Between a 12 mm ball screw and its belt pulley, one piece a product (4,000 a year) has to carry the thrust bearings and turn at up to 2,250 rpm. Taking the screw's rear shoulder as zero, the screw continues as an 8.98 mm journal 6 mm long and an M8 x 1 stud 9 mm long; two bearings of 12 mm bore stand from 17 to 33, followed by an M12 x 1 locknut 5.4 mm long; a pulley of 8 mm bore stands from 42.6 to 60, with two M3 set screws 3 mm behind its front face, one meant for a flat. It passes 1,200 N along the axis both ways and 0.95 N m, the belt pulls 90 N sideways at 54.5, and the hole round its front part is 24 mm.

Bearings and screw must share one axis, so a turned sleeve centres on the screw's journal with a 9 mm bore and draws tight on the M8 x 1 stud against the shoulder. Free-cutting steel suits the threads; the bearing seat is ground and the piece nickel plated.

Tightened to 8 N m, the stud is preloaded with about 8 / (0.2 × 0.008) = 5 kN, well above 1,200 N. Flats 15 mm apart take the spanner. A sleeve of 17 mm has a 4 mm wall, enough for an M3 set screw onto the journal as a lock, and clears the hole by 3.5 mm.

The sleeve's rear face is the bearings' shoulder. The seat is 12.01 mm, a light press, followed by 7 mm of M12 x 1 for the locknut. The stub is 7.98 mm with one flat for the pulley's screw. The belt bends it with 90 N × 11.9 mm, about 22 MPa.

The model, in OpenSCAD:

```openscad
// Connecting shaft. The sleeve centres on the screw's journal, and its thread draws it tight against the screw's shoulder.

$fn = 96;
eps = 0.01;

stroke = 500;
overrun = 2;
lead_in = 0.5;
body_l = 626;
rear_seat_l = 14;
ring_y = 2.75;
ring_t = 1.75;
cover_y = ring_y + ring_t;
lip_l = 1.5;
seal_l = 4;
bush_l = 20;
bush_y = cover_y + lip_l + seal_l;
bumper_t = 3;
front_bumper_y = bush_y + bush_l;
fine = 1;  // every thread and screw but the self-locking nut goes in with threadlocker
relief_l = 2;
piston_y = front_bumper_y + bumper_t + overrun + stroke;
piston_l = 56;
journal_d = 9;
journal_l = 6;
stud_thread = 8;
stud_l = 9;
rear_bumper_y = piston_y + piston_l + overrun;
shaft_y = rear_bumper_y + 2;
sleeve_d = 17;
sleeve_af = 15;
sleeve_flat_l = 6;
bearing_y = body_l - rear_seat_l;
bearing_bore = 12;
bearing_w = 8;
locknut_y = bearing_y + 2 * bearing_w;
shaft_thread_l = 7;
collar_d = 10;
stub_d = 8;
stub_flat = 3.5;
pulley_y = 637.6;
hub_l = 6.4;
teeth_l = 11;
set_screw_d = 3;
set_screw_at = 3;

// Half section (diameter, z) revolved about Z.
module turned(outline) {
    rotate_extrude()
        polygon([for (p = outline) [p[0] / 2, p[1]]]);
}

// Diameter of the relief and of the starting chamfer of a thread of 1 mm pitch.
function thread_root(d) = d - 1.4;

// Drilled depth of a blind tapped hole.
function tap_depth(thread_l, pitch) = thread_l + 3 * pitch;

// A blind tapped hole from z = 0 along +Z: thread, tap drill and drill point.
module tapped(d, pitch, thread_l) {
    core = d - pitch;
    depth = tap_depth(thread_l, pitch);
    turned([[0, -eps], [d, -eps], [d, thread_l], [core, thread_l], [core, depth],
            [0, depth + core / 2 * tan(20)]]);
}

shaft_l = pulley_y + hub_l + teeth_l - shaft_y;
shaft_stop = bearing_y - shaft_y;
shaft_thread_at = locknut_y - shaft_y + 0.5;
stub_at = pulley_y - shaft_y;

function shaft_outline() =
    let (seat = bearing_bore + 0.01,
         root = thread_root(bearing_bore),
         stub = stub_d - 0.02,
         end = shaft_thread_at + shaft_thread_l)
    [[sleeve_d - 1, 0], [sleeve_d, lead_in],
     [sleeve_d, shaft_stop - 0.3], [sleeve_d - 0.6, shaft_stop], [seat, shaft_stop],
     [seat, shaft_thread_at - relief_l], [root, shaft_thread_at - relief_l],
     [root, shaft_thread_at], [bearing_bore, shaft_thread_at],
     [bearing_bore, end - 0.7], [root, end], [collar_d, end],
     [collar_d, stub_at], [stub, stub_at],
     [stub, shaft_l - lead_in], [stub - 2 * lead_in, shaft_l]];

sleeve_ream_l = journal_l + 0.5;
sleeve_tap_l = journal_l + stud_l + 1.5;

module shaft() {
    difference() {
        turned(concat([[0, 0]], shaft_outline(), [[0, shaft_l]]));
        tapped(stud_thread, fine, sleeve_tap_l);
        turned([[0, -eps], [journal_d + 0.6, -eps], [journal_d + 0.6, 0], [journal_d, 0.3],
                [journal_d, sleeve_ream_l], [journal_d - 0.2, sleeve_ream_l],
                [journal_d - 0.2, sleeve_ream_l + 0.6], [0, sleeve_ream_l + 2.2]]);
        for (side = [0, 1])
            mirror([side, 0, 0])
                translate([sleeve_af / 2, -sleeve_d / 2, -eps])
                    cube([2, sleeve_d, sleeve_flat_l + eps]);
        translate([0, 0, set_screw_at])
            rotate([-90, 0, 0])
                cylinder(d = set_screw_d, h = sleeve_d);
        translate([-stub_d / 2, stub_flat, stub_at + lead_in])
            cube([stub_d, 2, shaft_l]);
    }
}

shaft();
```
